- Carries a MIG torch beside a robot's tool flange; 1,500 a year.
- Datum: flange axis and flange face; distances run out from the axis, and down from the face.
- Post on the axis: 38 mm across, ending 116 mm down. Its side groove is 10.1 mm wide with its floor 15 mm out; below its rounded top it has full width from 18 mm down. M5 screws come through at 35, 65 and 95 mm.
- Torch clamp: centre 166 mm out and 104 mm down, tilted 4° with the torch's lower end outward. Four M5 screws on 54 × 40 mm, two M5 screws from behind at (27, 10) and (−27, −10), two 5 mm dowels at (±24, 0).
- Torch and clamp weigh 1.3 kg; the hose pulls up to 50 N from any side.
- The wrist passes 61 mm above the face. The last joint's housing, 45 mm in radius, starts 46 mm above it. Keep 25 mm from both for fingers.

Post and clamp lie in one plane, so a flat plate joins them without bends or welds. It is laser-cut from 6061-T6 plate milled on both faces to 10 mm (+0/−0.05), which fits the groove with 0.1 to 0.15 mm play; plate as rolled can be some tenths too thick. It is then drilled, tapped and coated black, but the holes and a 5 mm band along the groove's edge are masked: a coat of 0.05 mm a side would use up 0.1 mm of play.

The edge in the groove starts 19 mm down, just below the rounded end. Three M5 threads, 11 mm deep, enter that edge, and the groove's walls keep the plate from twisting. At the clamp, the plate is tapped for four screws, drilled for two and reamed for the dowels.

The top edge rises 35 mm above the flange face, 26 mm below the wrist. Its inner corner is cut back at a slope, which keeps over 25 mm to the last joint's housing.

An 80 × 16 mm slot beside the post leaves strips 7 and 10 mm high. A 63 N side load at 124 mm, taken by the lower strip alone, gives 7,800 / (10 × 10² / 6) = 47 MPa, low for this alloy. Outer corners have 8 mm radii.

The model, in build123d:

```python
"""Torch holder. x = 0 is the flange axis and y = 0 the flange face; out is -x and down is -y. The plate's thickness runs along z, with the axis at z = 5."""

import math
from collections import namedtuple
from build123d import *

DOWEL_SLIDE = 1.5  # the slot for the second dowel of a pair is this much longer than wide
DRILL_POINT, JIG_POINT = 140, 118
PITCH = {2: 0.4, 2.5: 0.45, 3: 0.5, 4: 0.7, 5: 0.8, 6: 1, 8: 1.25, 10: 1.5, 12: 1, 20: 1, 25: 1.5}  # M12 to M25 are fine threads
CLEARANCE = {2: 2.4, 2.5: 2.9, 3: 3.4, 4: 4.5, 5: 5.5, 6: 6.6, 8: 9, 10: 11}  # ISO 273 medium
SUNK_HEAD = 2.24  # ISO 10642, in diameters
POST_LENGTH = 116
POST_FLAT = 15
POST_SCREWS = (-35, -65, -95)
HOLDER, HOLDER_TOP = 10, 35  # its top edge passes 26 under the wrist, a finger's gap by ISO 13854
HOLDER_OUTLINE = [(-POST_FLAT, -19), (-POST_FLAT, -POST_LENGTH), (-124, -POST_LENGTH), (-134, -136), (-200, -132), (-196, -74), (-166, -66), (-160, HOLDER_TOP), (-72, HOLDER_TOP), (-54, 20), (-50, -19)]
HOLDER_SLOT = (-42, -66, 80, 16)
TORCH_AT, TORCH_TILT = (-166, -104), 4
CLAMP_HOLES = (54, 40)
SADDLE_HOLES = (54, 20)
CLAMP_DOWEL = (5, 16)
CLAMP_DOWEL_PITCH = 48


def sin(angle):
    return math.sin(math.radians(angle))


def cos(angle):
    return math.cos(math.radians(angle))


def tan(angle):
    return math.tan(math.radians(angle))


def at_angles(circle, angles):
    return [(circle / 2 * cos(a), circle / 2 * sin(a)) for a in angles]


def ring(circle, count, phase=0):
    return at_angles(circle, [phase + 360 * k / count for k in range(count)])


def corners(profile):
    """(radius, z) round a half section that is given as (diameter, z) or (diameter, z, chamfer)."""
    points, out = [Vector(p[0] / 2, p[1]) for p in profile], []
    for k, (given, point) in enumerate(zip(profile, points)):
        neighbours = (points[k - 1], points[(k + 1) % len(points)])
        out += [point + (n - point).normalized() * given[2] for n in neighbours] if len(given) > 2 else [point]
    return [(round(p.X, 4), round(p.Y, 4)) for p in out]


def turned(profile, mode=Mode.ADD, on=Plane.XY, rounds=()):
    """Revolves a half section about the z axis of a plane. rounds: (diameter, z, radius) of its rounded corners."""
    with BuildSketch(Plane(on.origin, x_dir=on.x_dir, z_dir=-on.y_dir)) as section:
        Polygon(*corners(profile), align=None)
        for d, z, radius in rounds:
            fillet(section.vertices().sort_by_distance((d / 2, z, 0))[0], radius)
    revolve(section.sketch, Axis(on.origin, on.z_dir), mode=mode)


Holes = namedtuple("Holes", "name kind d face spots depth through", defaults=[False])


def drilled_depth(h):
    """How deep the drill's full diameter goes."""
    return h.depth if h.through else h.depth + {"tap": 1.5 * PITCH.get(h.d, 0) + 0.2, "ream": 0.8}.get(h.kind, 0)


def drill_size(h):
    return round({"tap": h.d - PITCH.get(h.d, 0), "ream": h.d - 0.2, "pin": h.d - 0.2, "sink": CLEARANCE.get(h.d)}.get(h.kind, h.d), 2)


def slotted(h):
    with BuildSketch(h.face) as slots:
        for x, y in h.spots:
            with Locations((x, y)):
                SlotCenterToCenter(DOWEL_SLIDE, h.d, rotation=math.degrees(math.atan2(y, x)))
    extrude(slots.sketch, h.depth, dir=-h.face.z_dir, mode=Mode.SUBTRACT)


def drilled(holes):
    """Cuts groups of holes."""
    for h in holes:
        if h.kind == "slot":
            slotted(h)
            continue
        d, deep = drill_size(h), drilled_depth(h)
        mouth = SUNK_HEAD * h.d if h.kind == "sink" else h.d
        profile = [(0, 0), (mouth, 0)]
        profile += [(d, (d - mouth) / 2), (d, -deep)] if h.kind == "sink" else [(h.d, -h.depth)]
        profile += [(d, -h.depth), (d, -deep)] if deep > h.depth else []
        point = 0 if h.through or h.kind in ("spot", "tick") else d / 2 / tan((JIG_POINT if h.kind == "pin" else DRILL_POINT) / 2)
        with BuildPart(mode=Mode.PRIVATE) as hole:
            turned(profile + [(0, -deep - point)])
        with Locations(h.face), Locations(*h.spots):
            add(hole.part, mode=Mode.SUBTRACT)


def clamp_spots():
    return [(x * CLAMP_HOLES[0] / 2, y * CLAMP_HOLES[1] / 2) for x, y in ((1, 1), (-1, 1), (-1, -1), (1, -1))]


def saddle_spots(up=1):
    """The inner clamp half's own screws."""
    return [(k * SADDLE_HOLES[0] / 2, k * up * SADDLE_HOLES[1] / 2) for k in (1, -1)]


def holder_holes():
    clamp = Plane((*TORCH_AT, HOLDER), x_dir=(cos(TORCH_TILT), -sin(TORCH_TILT), 0), z_dir=(0, 0, 1))
    edge = Plane((-POST_FLAT, 0, HOLDER / 2), x_dir=(0, 1, 0), z_dir=(1, 0, 0))
    return [Holes("clamp screws", "tap", 5, clamp, clamp_spots(), HOLDER, True), Holes("post screws", "tap", 5, edge, [(z, 0) for z in POST_SCREWS], 11),
            Holes("saddle screws", "drill", CLEARANCE[5], clamp, saddle_spots(), HOLDER, True), Holes("clamp dowels", "ream", CLAMP_DOWEL[0], clamp, ring(CLAMP_DOWEL_PITCH, 2), HOLDER, True)]


with BuildPart() as part:
    with BuildSketch() as outline:
        Polygon(*HOLDER_OUTLINE[::-1], align=None)
        fillet(outline.vertices().filter_by(lambda v: v.X < -POST_FLAT - 1), 8)
        with Locations(HOLDER_SLOT[:2]):
            SlotOverall(*HOLDER_SLOT[2:], rotation=90, mode=Mode.SUBTRACT)
    extrude(amount=HOLDER)
    drilled(holder_holes())

result = part.part
```
